When the drone is parked, something has to keep each spread arm from drooping. That is this thumb latch. Thrust doesn't load it; the arm's weight does, pulling outward with about 56 N.

Measure from its 3 mm pivot pin, outboard and up. The block beneath has a flat top 4.7 below the pin, and ears 7.4 apart at their foot. The arm carries a lip 8 wide and 4 thick; the top of its outer face is 28.7 outboard and 3.6 up, leaning 6 degrees inward. A stop bolt in the block meets the raised arm; it is set out until the hook has no play. A spring, 6 outside and 4.6 inside, stands on the block 17.5 inboard and is 12 long when fitted.

The thumb presses through a rubber boot, whose roof is 37 up between 16 and 25 inboard. The shell's slots are 8 wide at the tab and 8.6 at the hook. The latch must open by 11 degrees, stop at both ends, and snap shut by itself as the arm is raised. Quantity: 6,000 a year.

It is a small rocker: hook outboard, thumb tab inboard, pin between. The outline is intricate but flat, so I die-cast it in A380, parted along its middle. It is 7 mm wide, which passes the ears and both slots, and its edges taper 2 degrees from the parting line for draft. Only the pin hole is drilled.

The hook drops behind the lip with 0.05 mm to spare as drawn. Castings vary by more than that, and the stop bolt takes it up. Its nose has a 35 degree ramp, so the rising arm lifts it and the spring shuts it again.

The block's flat top makes both stops. A flat on the underside rests there when shut, and a toe inboard of the pin lands when open. It sits 8.7 inboard of the pin and 3.0 below it, so it lands after 11.8 degrees, and still after 11.1 if it is cast 0.1 mm low. A toe 0.2 mm lower would land after 10.5, half a degree short of the 11 asked, though the hook clears the lip at 8. The spring pushes up under a seat with a short tapered peg that keeps it in place. The tab ends 34.3 mm above the pin, under the boot's roof at 37.

The model, in build123d:

```python
"""Latch. x runs outboard from the drone's centre and z up from the ground, so the pivot pin is at x = 207.5, z = 440.7."""

from math import radians, sin, tan
from build123d import *

FOLD_R, ARM_Z = 235, 417  # where an arm's axis crosses its folding joint
DIHEDRAL = 6
TOP_PLATE_Z = 436
FLANGE_T = 4
CATCH_Z = 27
HOOK_RAMP = 35
LATCH_X, LATCH_Z, LATCH_TOP, LATCH_W, LATCH_PIN_D, LATCH_RANGE = 207.5, 440.7, 475, 7, 3, 11  # the pin's x and z, the tab's top, the width, the pin's diameter and the opening angle
SPRING_X = 190
SPRING_L = 12


def slope(angle):
    return tan(radians(angle))


def point(place, *xyz):
    return (place * Pos(*xyz)).position


def rod(d, a, b, draft=0):
    """A round bar from a to b, d across at a, that narrows by its draft."""
    a, b = Vector(a), Vector(b)
    length, plane = (b - a).length, Plane(a, z_dir=b - a)
    return Solid.make_cone(d / 2, d / 2 - length * slope(draft), length, plane) if draft else Solid.make_cylinder(d / 2, length, plane)


def post(d, z0, z1, at=(0, 0), draft=0):
    x, y = tuple(at)[:2]
    return rod(d, (x, y, z0), (x, y, z1), draft)


def outline(points, plane=Plane.XY):
    """A face through (u, v) corners; a third number rounds that corner."""
    face = Face(Wire.make_polygon([(p[0], p[1], 0) for p in points]))
    for p in points:
        if len(p) > 2 and p[2] > 0:
            face = face.fillet_2d(p[2], [face.vertices().sort_by_distance((p[0], p[1], 0))[0]])
    return plane * (face if face.normal_at().Z > 0 else -face)


def cut(*tools):
    add(list(tools), mode=Mode.SUBTRACT)


ARM = Pos(FOLD_R, 0, ARM_Z) * Rot(0, -DIHEDRAL, 0)


def beside_arm(x, z):
    """Radius and height in the body of a point that is given along and above the arm."""
    p = point(ARM, x, 0, z)
    return p.X, p.Z


cast = False

x, z, seat = LATCH_X, LATCH_Z, TOP_PLATE_Z + SPRING_L
toe = TOP_PLATE_Z + 9 * sin(radians(LATCH_RANGE))  # lands just past the opening angle, to allow for the casting's scatter
side = [(x - 8.7, toe), (x, TOP_PLATE_Z + 0.5), (x + 6.5, TOP_PLATE_Z + 0.5), (x + 7.5, TOP_PLATE_Z), (x + 13, TOP_PLATE_Z), (*beside_arm(-5, CATCH_Z + 0.4), 2),
        beside_arm(FLANGE_T + 0.05, CATCH_Z + 0.4), beside_arm(FLANGE_T + 0.05, CATCH_Z - 4), beside_arm(6, CATCH_Z - 4), (*beside_arm(17, CATCH_Z - 4 + 11 * slope(HOOK_RAMP)), 0.6),
        (*beside_arm(4, CATCH_Z + 6.5), 10), (x + 8, z + 4.8, 10), (x - 2, z + 4.8, 4), (x - 13.5, seat + 6.5, 4), (x - 16, LATCH_TOP, 2), (x - 25, LATCH_TOP, 2), (x - 22, seat + 8, 8), (x - 22.5, seat, 1), (x - 12.5, seat, 1)]
with BuildPart() as latch:
    extrude(outline(side, Plane.XZ), LATCH_W / 2, both=True, taper=2)
    add(post(3.8, seat + 1, seat - 2, (SPRING_X, 0), 8))
    if not cast:
        cut(rod(LATCH_PIN_D + 0.1, (x, -5, z), (x, 5, z)))

result = latch.part
```
